In a mower's track tensioner, a die spring pushes on a 6 mm thick, 40 mm square end plate; a second such plate stands 98 mm ahead of it, and each reaches down to a slider through a tongue 20 mm wide. The part wanted, 600 a year, joins the two plates so that they resist the spring together: 2 kN in normal use and 8.6 kN when a stone forces the slider 30 mm back, acting 26 mm above the slider. An M16 rod on the spring's axis enters through the rear plate by up to 62 mm, and the fixed beam's top lies 21 mm below that axis, in mud and spray.

A single tongue could not hold the spring. At only 2 kN it would bend with 2,000 × 26 / 120 = 433 MPa. Tied rigidly to the front plate, both tongues share the push, and the tipping moment becomes a pair of upright forces about 100 mm apart.

A closed tube does this with the least work, and leaves its middle free for the rod. I saw it from 40 × 40 × 3 tube in S235, 98 mm long, so that its outline matches the end plates and can be welded from outside. Its underside runs 1 mm above the beam. A weld bead stands 1 to 2 mm proud and would rub there, so the tube is welded on its top and sides only, stopping short of the lower corners. The plates can then be welded to the slider first, on both faces of their tongues, which the tube would cover: it lies only 26 - 20 = 6 mm above the slider. The 34 mm opening clears the M16 rod, and at full travel 36 mm of length remain ahead of the rod's tip. At 8.6 kN the moment is 224 N m, and the tube's full section sees at most 224,000 / 4,810 = 47 MPa. Each end's welds take half that moment; the two upright ones alone, 30 mm long and 3 mm deep, would bear it with 112,000 / 900 = 124 MPa.

Spray gets in round the rod, and paint and mud can close the unwelded seams below. Without a drain, water would stand 17 - 8.5 = 8.5 mm deep, up to the lower edge of the rear plate's 17 mm hole, and rust the bare inside. A 10 mm hole through the middle of the underside lets it out into the slot in the beam's top where the tongues run, so the tube is welded in with this hole down. Even if the whole 224 N m reached the hole, the section left there would see 224,000 / 3,980 = 56 MPa, and the hole's edge about three times that, 169 MPa; S235 yields at 235 MPa.

The model, in CadQuery:

```python
"""Spring box."""

import cadquery as cq

BOX_X = (-260, -150)
BOX = 40
BOX_END_T = 6
BOX_DRAIN = 10

wall = 3
length = BOX_X[1] - BOX_X[0] - 2 * BOX_END_T

bore = (
    cq.Workplane("XY")
    .box(length, BOX - 2 * wall, BOX - 2 * wall, centered=(False, True, True))
    .edges("|X")
    .fillet(0.5 * wall)
)

# the drain, in its underside
drain = (
    cq.Workplane("XY", origin=(length / 2, 0, -BOX / 2))
    .circle(BOX_DRAIN / 2)
    .extrude(wall)
)

result = (
    cq.Workplane("XY")
    .box(length, BOX, BOX, centered=(False, True, True))
    .edges("|X")
    .fillet(1.5 * wall)
    .cut(bore)
    .cut(drain)
)
```
